- Two of these, joined by a turnbuckle, form the bow under a sheet folder's leaf. People lift the leaf by it, and the turnbuckle uses it as a truss to correct the leaf's sag.
- Heights are from the hinge axis with the leaf hanging, lengths from the machine's middle.
- Inner end: 22 mm out and 369 mm down, level. It takes a turnbuckle plug 21.4 mm in diameter and 30 mm long.
- Outer end: on the flat underside of a 50 mm wide tube, 171.5 mm down, which ends 1,162 mm out.
- A strut from the leaf meets it 231 mm out.
- Keep clear of a gauge's lock screw, which hangs to 268 mm down between 633 and 687 mm out.
- Swing clear of the gauge's front corner as the leaf folds. With the gauge parked at its mark, this corner stands 282 mm from the hinge axis, between 652 and 668 mm out.
- Load: one operator's 500 N at any point, square to the leaf.
- Gloved hands, damp air. 600 a year.

This is a handrail that also works as a truss chord, so it is pipe: 26.9 x 2.6 mm in S355, powder coated. Its 21.7 mm bore takes the plug.

The first 258 mm are straight, to 280 mm out, and seat the 30 mm plug. From there the pipe is rolled to a radius of 1,800 mm, through 30 degrees before its end is cut, and meets the leaf about 1,100 mm out. A straight run from 280 mm out to the leaf would have its upper side only 257 mm down at the lock screw, and hit it. The curve's upper side is 309 mm down there, which leaves 41 mm. As the leaf folds, the pipe passes the gauge's corner at 313 mm from the axis, which leaves 31 mm.

People may hold the pipe anywhere, and a gloved finger needs about 30 mm in both gaps. With only the first 38 mm straight and a radius of 2,800 mm, the pipe would still clear the gauge, but by 16 mm at the lock screw and 7 mm at the corner, and could trap a finger at either.

The strut meets the straight part. Its designer is asked to let it reach 5 mm lower than for the 2,800 mm curve, which makes it 6 mm longer, and to notch it for a crossing at 60 degrees instead of 56.5.

The pipe meets the leaf at about 27 degrees. Its end is milled flat to suit, which gives a footprint 59 mm long for the weld.

The longest free stretch is 891 mm, from strut to leaf. With 500 N in its middle the moment is 500 x 0.891 / 4 = 111 N m, or 101 MPa.

The part in build123d (millimetres):

```python
"""Bow half. Rolled pipe, cut off where it meets the underside of the leaf.
x = 0 is the machine's middle; z = 0 is the pipe's centre at its inner end, 369 below the hinge axis."""

from build123d import *

TABLE_H = -1.5  # top of the leaf, from the hinge axis
LEAF_TUBE = (50, 50, 4, 6)
PIPE = (26.9, 2.6)
BUCKLE_GAP = 44
EDGE_BAR = (18, 20)
LEAF_TUBE_HS = [TABLE_H - EDGE_BAR[1] - LEAF_TUBE[1] * (k + 0.5) for k in range(3)]
LEAF_BOTTOM_H = LEAF_TUBE_HS[2] - LEAF_TUBE[1] / 2
BOW_H, BOW_R, BOW_STRAIGHT, BOW_ARC = -369, 1800, 280, 30  # leaves room for gloved fingers under the gauge


def pipe_section(d, wall):
    with BuildSketch() as section:
        Circle(d / 2)
        Circle(d / 2 - wall, mode=Mode.SUBTRACT)
    return section.sketch


with BuildPart() as bow:
    with BuildLine(Plane.XZ) as path:
        Line((BUCKLE_GAP / 2, 0), (BOW_STRAIGHT, 0))
        CenterArc((BOW_STRAIGHT, BOW_R), BOW_R, -90, BOW_ARC)
    sweep(Plane.YZ.offset(BUCKLE_GAP / 2) * pipe_section(*PIPE), path=path.line)
    split(bisect_by=Plane.XY.offset(LEAF_BOTTOM_H - BOW_H), keep=Keep.BOTTOM)

result = bow.part
```
